- Six of these hold the top plate of a small drone 20 mm above the plate below; 18,000 a year.
- Both plates have 2.2 mm holes for M2 screws, on the post's axis. Screws reach 4 to 4.7 mm past the plates' inner faces.
- Side covers clip onto the post from outside, with forks that have a 4.0 mm round seat and a 3.4 mm throat. They are pulled off and put back often.
- The top plate carries a 100 g battery. In a full-thrust climb at five times gravity it presses down with about 5 N, shared by all six.
- Outdoors, dust and grass, 0 to 40 °C.

The fork seats ask for a smooth 4 mm round, and the plates for two square ends 20 mm apart. That is a turned part from 4 mm aluminium bar: one end is finished and parted off, then the other is finished in a collet. Black anodising gives the clips a hard face to rub on.

The flight load is under 1 N a post, so tightening the screws matters more. Each end is tapped M2 for 6 mm, which takes the longest screw with 1.3 mm to spare, and drilled to 7.5 mm so that the tap has room. The two drillings leave 5 mm solid in the middle. Around the thread there is 1 mm of wall.

A 0.3 mm chamfer at both ends takes off the burr. Both ends are alike, so the post can't be fitted the wrong way up.

The part in build123d (millimetres):

```python
"""Standoff."""

from build123d import *

BAY = 20
M2 = 2
M2_CORE = 1.6
POST_D, POST_EDGE, POST_THREAD, POST_DRILLED = 4, 0.3, 6, 7.5
ON_FOOT = (Align.CENTER, Align.CENTER, Align.MIN)
HANGING = (Align.CENTER, Align.CENTER, Align.MAX)

with BuildPart() as post:
    Cylinder(POST_D / 2, BAY, align=ON_FOOT)
    chamfer(post.edges().filter_by(GeomType.CIRCLE), POST_EDGE)
    for end in (Pos(0, 0, BAY), Rot(180, 0, 0)):
        with Locations(end):
            Cylinder(M2 / 2, POST_THREAD, align=HANGING, mode=Mode.SUBTRACT)
            Cylinder(M2_CORE / 2, POST_DRILLED, align=HANGING, mode=Mode.SUBTRACT)

result = post.part
```
